Shaft on which a manipulator's column turns, by hand, through 350 degrees.

- Datum: underside of the column's foot, z = 0, upward positive.
- The foot is a steel ring 25 mm high with an 80.1 mm bore, and must become one piece with the shaft.
- Upper tapered roller bearing 32014 (bore 70): cone from z = −26 to −51.
- Lower bearing 32012 (bore 60): cone from −227 to −250.
- Lip seal for an 85 mm shaft, from −13 to −25.
- A self-locking nut M60 × 2, 11 mm high, below the lower cone sets both bearings, so the cones must slide.
- Load: 2.6 kN·m of bending at the upper bearing, and 2.5 kN downward.
- 60 a year.

The bending peaks at the upper bearing and fades toward the lower one, so the shaft steps down from 70 to 60 mm. Between the seats it is relieved to 68 mm, which lets the upper cone pass freely. Even if the full 2.6 kN·m acted there, the stress would be 84 MPa.

An 85 mm collar does two jobs: its lower face at −26 stops the upper cone, and its surface is the seal's track. Above it, an 80 mm stub fills the foot's bore, where it is welded. That need for welding points to S355 rather than a hardening steel.

The stub is turned first. Both bearing seats, the seal track and the thread then follow in one chucking, so they share an axis. The seats are h6, which lets the nut move the cones. The end stands 4 mm out of the nut.

CAD program (build123d, mm):

```python
"""Slew spindle."""

from build123d import *

LEAD = 1  # lead-in of shafts and seats
FLANGE_T = 15
PED_TOP = 687
SLEW_H = 170
SLEW_DISC_T = 10
SLEW_PILOT_H = 67
SLEW_UPPER, SLEW_LOWER = (70, 110, 25), (60, 95, 23)  # ISO 355 tapered rollers 32014 and 32012
SLEW_SEAL, SLEW_NUT = (85, 110, 12), (60, 80, 11, 2)  # ISO 6194 lip seal and self-locking nut M60 x 2
COLUMN_GAP, COLUMN_FOOT_H, COLUMN_PLUG_H, SPINDLE_STUB = 3, 10, 15, 80
SEAL_GAP, THREAD_OUT = 1, 4
SHOULDER_Z = PED_TOP + FLANGE_T
SLEW_DISC_Z = SHOULDER_Z + SLEW_H
COLUMN_Z = SLEW_DISC_Z + SLEW_DISC_T + COLUMN_GAP
SLEW_SEAT = SLEW_UPPER[2] + SEAL_GAP + SLEW_SEAL[2]


def lathe_profile(*corners):
    """Half the section of a round piece, from corners (diameter, z) or (diameter, z, chamfer)."""
    points = [Vector(c[0] / 2, c[1]) for c in corners]
    outline = []
    for k, (corner, point) in enumerate(zip(corners, points)):
        if len(corner) == 2:
            outline.append(point)
        else:
            outline += [point + (other - point).normalized() * corner[2] for other in (points[k - 1], points[(k + 1) % len(points)])]
    with BuildSketch(Plane.XZ, mode=Mode.PRIVATE) as section:
        with BuildLine():
            Polyline(*outline, close=True)
        make_face()
    return section.sketch


SLEW_COLLAR = SLEW_DISC_Z - SLEW_SEAT + SLEW_UPPER[2] - COLUMN_Z  # from the column's foot
SLEW_NUT_TOP = SHOULDER_Z - SLEW_PILOT_H - COLUMN_Z
SLEW_END = SLEW_NUT_TOP - SLEW_NUT[2] - THREAD_OUT

top, seat_end, step = COLUMN_FOOT_H + COLUMN_PLUG_H, SLEW_COLLAR - SLEW_UPPER[2] - 3, SLEW_NUT_TOP + SLEW_LOWER[2] + 3
upper, waist, lower = SLEW_UPPER[0], SLEW_UPPER[0] - 2, SLEW_LOWER[0]
with BuildPart() as part:
    revolve(lathe_profile((0, SLEW_END), (lower, SLEW_END, 1.5), (lower, step), (waist, step, LEAD), (waist, seat_end - 2), (upper, seat_end),
                          (upper, SLEW_COLLAR), (SLEW_SEAL[0], SLEW_COLLAR, LEAD), (SLEW_SEAL[0], 0), (SPINDLE_STUB, 0),
                          (SPINDLE_STUB, top, LEAD), (0, top)), Axis.Z)

result = part.part
```
